Each leg of a toy dog needs a hub that joins it to its shaft, carries it in the torso wall and stops its swing; 400,000 are needed a year. Measure outward from the dog's centre plane. The steel shaft is a 4 mm hexagon ending at 42.5 mm, with an M2.5 thread in its end. The torso's plastic bearing, 10.3 mm in bore and 14 mm outside, starts at 27.5 mm. The leg's socket is a hexagon with one corner cut off, from about 35 mm (hind legs 37.5) to 44 mm; it is 8 mm across flats at 44 mm, and widens inward with 0.6 degrees of draft on each side. On the driven side, a clutch brings up to 0.5 N m through four prongs, 4.4 mm wide, between radii 6.35 and 7.5 mm, ending at 26 mm. A spring, 11 mm outside and 8.6 mm inside, pushes outward at 25.7 mm with about 46 N. At each end of the swing a torso rib, 2 mm thick and centred at 10.4 mm radius, begins at 24.4 mm; a leaning child loads it with 290 N.

The hub has to take a clutch, a spring, a bearing, a leg and a hard stop within about 20 mm of length. Moulded acetal runs in the plastic bearing without a bush, and one shape serves all four legs.

From the inside outward, an 8.4 mm nose centres the spring and a 12 mm flange takes its thrust. Four windows, 4.55 mm wide, take the prongs with 0.15 mm of play. A 10 mm journal follows, then an 8.06 mm key, a light press in the leg. One corner of the key is cut, so the leg fits one way only.

The stop is a finger 4 mm wide and 4.8 mm high, reaching 11.5 mm from the axis. An 18.2 mm rim outside the prongs ties it to all four lugs between the windows, so that one lug doesn't take the child's load alone.

The hexagon bore is 0.06 mm tight over its last 6 mm; the rest has draft. A screw through the end wall secures the leg.

The part in CadQuery (millimetres):

```python
"""Leg hub. Pressed on the shaft's end in a jig that lines up its finger with that of the hub on the other end; the screw draws the leg tight on its key. It runs in the torso, and the clutch's prongs lie between its lugs."""

import math
import cadquery as cq

DRAFT = 0.6
LEAD_IN = 0.4
PRESS = 0.06
HUB_END, HUB_D, HUB_JOURNAL_END, HUB_KEY_AF, HUB_KEY_CUT = 44, 10, 34.6, 8, 0.6  # one corner of the key is cut off, so that a leg fits one way
HUB_FLANGE_D, HUB_FLANGE, HUB_NOSE_D, HUB_NOSE, HUB_LUGS = 12, (25.7, 27.2), 8.4, 23.5, 24.2
HUB_RIM_D, HUB_WINDOW = 18.2, 7.8  # a rim outside the clutch's prongs ties the hub's lugs together
HUB_FINGER = (4, 11.5, 29)
SHAFT_AF = 4
SHAFT_L = 85
SHAFT_GRIP = 12
SHAFT_PRESSED = 6
HUB_CLEAR_D = 2.8
PRONG_W = 4.4


def polar(r, angle):
    return r * math.cos(math.radians(angle)), r * math.sin(math.radians(angle))


def peg(d, tip, root):
    """A round core pin along Z: d across at its tip, and wider toward its root."""
    wide = d / 2 + abs(root - tip) * math.tan(math.radians(DRAFT))
    low, high = (d / 2, wide) if tip < root else (wide, d / 2)
    return cq.Workplane(obj=cq.Solid.makeCone(low, high, abs(root - tip), cq.Vector(0, 0, min(tip, root))))


def lead_in(d, mouth, size=LEAD_IN):
    """The chamfer of a bore that runs from its mouth along Z."""
    return cq.Workplane(obj=cq.Solid.makeCone(d / 2 + size, d / 2 - 0.1, size + 0.1, cq.Vector(0, 0, mouth)))


def tapered(outline, tip, root):
    """A body along Z. outline(grow) gives its corners, so much wider than at the tip."""
    grow = abs(root - tip) * math.tan(math.radians(DRAFT))
    return (
        cq.Workplane("XY", origin=(0, 0, tip))
        .polyline(outline(0)).close()
        .workplane(offset=root - tip)
        .polyline(outline(grow)).close()
        .loft(ruled=True)
    )


def pressed_bore(mouth, start, end):
    """For a hexagon shaft: round from the mouth, then through a lead-in to the hexagon that grips."""
    round_d = 4.7
    grip = cq.Workplane("XY", origin=(0, 0, start)).polygon(6, 2 * (SHAFT_AF - PRESS) / math.sqrt(3)).extrude(end - start)
    return peg(round_d, start, mouth).union(grip).union(lead_in(round_d - 0.8, start)).union(lead_in(round_d, mouth))


def turned(*profile):
    """A body of revolution about Z, from (radius, z) corners."""
    return cq.Workplane("XZ").polyline(profile).close().revolve(360, (0, 0), (0, 1))


def hub_key(af, tip, root):
    """A drafted hexagon, with its upper corner cut off."""
    def outline(grow):
        r = (af + 2 * grow) / math.sqrt(3)
        cut = [(way * HUB_KEY_CUT * math.sqrt(3), r - HUB_KEY_CUT) for way in (1, -1)]
        return cut + [polar(r, 90 + 60 * k) for k in range(1, 6)]
    return tapered(outline, tip, root)


def grip_corners(grow):
    return [polar((SHAFT_AF - PRESS + 2 * grow) / math.sqrt(3), 60 * k) for k in range(6)]


r, (finger_w, reach, finger_top) = HUB_D / 2, HUB_FINGER

rim = (
    cq.Sketch()
    .circle(HUB_RIM_D / 2)
    .push([(0, -reach / 2)]).rect(finger_w, reach).reset()
    .circle(HUB_FLANGE_D / 2 - 0.2, mode="s")
    .parray(HUB_WINDOW / 2, 45, 360, 4).rect(HUB_WINDOW, PRONG_W + 0.15, mode="s").reset()
    .clean()
)
finger = (
    cq.Workplane("XY", origin=(0, -(reach + HUB_WINDOW) / 2, HUB_FLANGE[1]))
    .rect(finger_w, reach - HUB_WINDOW)
    .extrude(finger_top - HUB_FLANGE[1])
)
body = turned((0, HUB_NOSE), (HUB_NOSE_D / 2 - 0.3, HUB_NOSE), (HUB_NOSE_D / 2, HUB_NOSE + 0.3), (HUB_NOSE_D / 2, HUB_FLANGE[0]), (HUB_FLANGE_D / 2, HUB_FLANGE[0]),
              (HUB_FLANGE_D / 2, HUB_FLANGE[1]), (r + 0.04, HUB_FLANGE[1]), (r - 0.04, HUB_JOURNAL_END - 0.4), (r - 0.16, HUB_JOURNAL_END), (0, HUB_JOURNAL_END))

hub = (
    cq.Workplane("XY", origin=(0, 0, HUB_LUGS))
    .placeSketch(rim)
    .extrude(HUB_FLANGE[1] - HUB_LUGS)
    .union(finger)
    .union(body)
    .union(hub_key(HUB_KEY_AF + PRESS, HUB_END, HUB_JOURNAL_END))
    .faces(">Z").edges().chamfer(LEAD_IN)
    .cut(pressed_bore(HUB_NOSE, SHAFT_L / 2 - SHAFT_GRIP, SHAFT_L / 2))
    .cut(peg(HUB_CLEAR_D, SHAFT_L / 2, HUB_END))
    .cut(tapered(grip_corners, SHAFT_L / 2 - SHAFT_PRESSED, SHAFT_L / 2 - SHAFT_GRIP - 0.5))
)

result = hub
```
